- Job: carrying handle on the back of a 120 g walking toy. It also shields a circuit board.
- Datum: middle of the tray's top face; x across, y up.
- Two sockets take the feet, at x = ±11.2. They sit in bosses 4 mm high and run 6 mm deep, through the tray. Bore 3.7 mm, with three ribs that reach to 1.7 mm from the axis.
- The battery bay's side walls, 8 mm high, stand just inside the feet. Level with the boss tops, their outer faces lie at x = ±8.66.
- The board leans between the feet, from x = 0 to 7 and up to y = 29. The handle must clear it and carries none of it.
- Highest point allowed: y = 42.
- Loads: an 8 N knock at the top, square to the handle's plane; the toy's weight; falls from a 750 mm table.
- Indoor use by children. 20,000 a year.

The knock decides this part. Each post takes 4 N, so the section must hold near the foot and the plastic must be tough.

- **Material:** polycarbonate. A 3 mm rod sees 4 × 20.8 / 2.65 = 31 MPa where the thickened foot ends, about half of what PC yields at.
- **Feet:** each post swells from 3 to 4 mm toward its foot, where the bending is greatest. A 5.2 mm collar sits on the boss and sets the height. Fully round, it would reach in to x = 11.2 − 2.6 = 8.6 and cut 0.06 mm into the battery bay's wall. So each collar has a flat on its inner side, 2.4 mm from the foot's axis, which leaves a gap of 0.14 mm.
- **Pegs:** 3.6 mm round and 6 mm long, to use the full socket. They flatten the ribs by 0.1 mm each and need no glue or screw.
- **Shape:** the rod's centre line peaks at 32.5 mm, so its underside clears the board by 2 mm. The posts step in from x = 11.2 to 9.8, and all bends have a 5 mm radius.
- **Process:** injection moulded lying flat, parted through the rod, so no slides are needed.

The part in FreeCAD (millimetres):

```python
"""Hoop. Carrying hoop, in the plane of x (across) and y (up from the tray)."""

import math
import FreeCAD as App
import Part
from FreeCAD import Vector

SNUG = 0.05
LEAD_IN = 0.3
PRONG_AT = (8, 13.5)
CASE_H = 23
TRAY_Z = PRONG_AT[1]
TRAY_T = TRAY_Z - CASE_H / 2
HOOP_D, HOOP_FOOT_X, HOOP_TOP_X, HOOP_H, HOOP_R = 3, 11.2, 9.8, 32.5, 5
HOOP_KINK = (13, 21)
HOOP_PEG_D = 3.6
HOOP_ROOT_D = 4
HOOP_COLLAR = (5.2, 1.2)
HOOP_COLLAR_FLAT = 2.4  # from the foot's axis; it clears the battery bay's wall
HOOP_BOSS_H = 4


def slope(angle):
    return math.tan(math.radians(angle))


def peg(d, length, taper=0):
    """A peg on z = 0, with a lead-in; straight if it grips."""
    end_r = d / 2 - length * slope(taper)
    points = [(0, 0), (d / 2, 0), (end_r, length - LEAD_IN), (end_r - LEAD_IN, length), (0, length), (0, 0)]
    profile = Part.Face(Part.makePolygon([Vector(x, 0, z) for x, z in points]))
    return profile.revolve(Vector(0, 0, 0), Vector(0, 0, 1), 360)


def both_ends(point):
    return [(-point[0], point[1]), point]


def fillet_polyline(points, radius):
    """A wire through the points, with its corners rounded."""
    points = [Vector(x, y, 0) for x, y in points]
    edges = []
    start = points[0]
    for before, corner, after in zip(points, points[1:], points[2:]):
        u = (before - corner).normalize()
        v = (after - corner).normalize()
        half = u.getAngle(v) / 2
        arc_start = corner + u * (radius / math.tan(half))
        arc_end = corner + v * (radius / math.tan(half))
        arc_mid = corner + (u + v).normalize() * (radius / math.sin(half) - radius)
        edges.append(Part.LineSegment(start, arc_start).toShape())
        edges.append(Part.Arc(arc_start, arc_mid, arc_end).toShape())
        start = arc_end
    edges.append(Part.LineSegment(start, points[-1]).toShape())
    return Part.Wire(edges)


post = [(HOOP_FOOT_X, HOOP_BOSS_H), (HOOP_FOOT_X, HOOP_KINK[0]), (HOOP_TOP_X, HOOP_KINK[1]), (HOOP_TOP_X, HOOP_H)]
path = fillet_polyline(post + [(-x, y) for x, y in reversed(post)], HOOP_R)
section = Part.Wire([Part.makeCircle(HOOP_D / 2, Vector(*post[0], 0), Vector(0, 1, 0))])
hoop = path.makePipeShell([section], True, False)

parts = []
for foot in both_ends(post[0]):
    at = Vector(*foot, 0)
    up = App.Placement(at, App.Rotation(Vector(1, 0, 0), -90))
    down = App.Placement(at, App.Rotation(Vector(1, 0, 0), 90))
    parts.append(peg(*HOOP_COLLAR).transformed(up.toMatrix()))
    parts.append(Part.makeCone(HOOP_ROOT_D / 2, HOOP_D / 2 - SNUG, HOOP_KINK[0] - HOOP_BOSS_H - 0.5, at, Vector(0, 1, 0)))
    parts.append(peg(HOOP_PEG_D, HOOP_BOSS_H + TRAY_T).transformed(down.toMatrix()))
hoop = hoop.multiFuse(parts).removeSplitter()

# one cut makes the flats on both collars' inner sides
flat_x = HOOP_FOOT_X - HOOP_COLLAR_FLAT
hoop = hoop.cut(Part.makeBox(
    2 * flat_x, 4 * HOOP_COLLAR[1], HOOP_COLLAR[0],
    Vector(-flat_x, HOOP_BOSS_H - 2 * HOOP_COLLAR[1], -HOOP_COLLAR[0] / 2)))

result = hoop.removeSplitter()
Part.show(result)
```
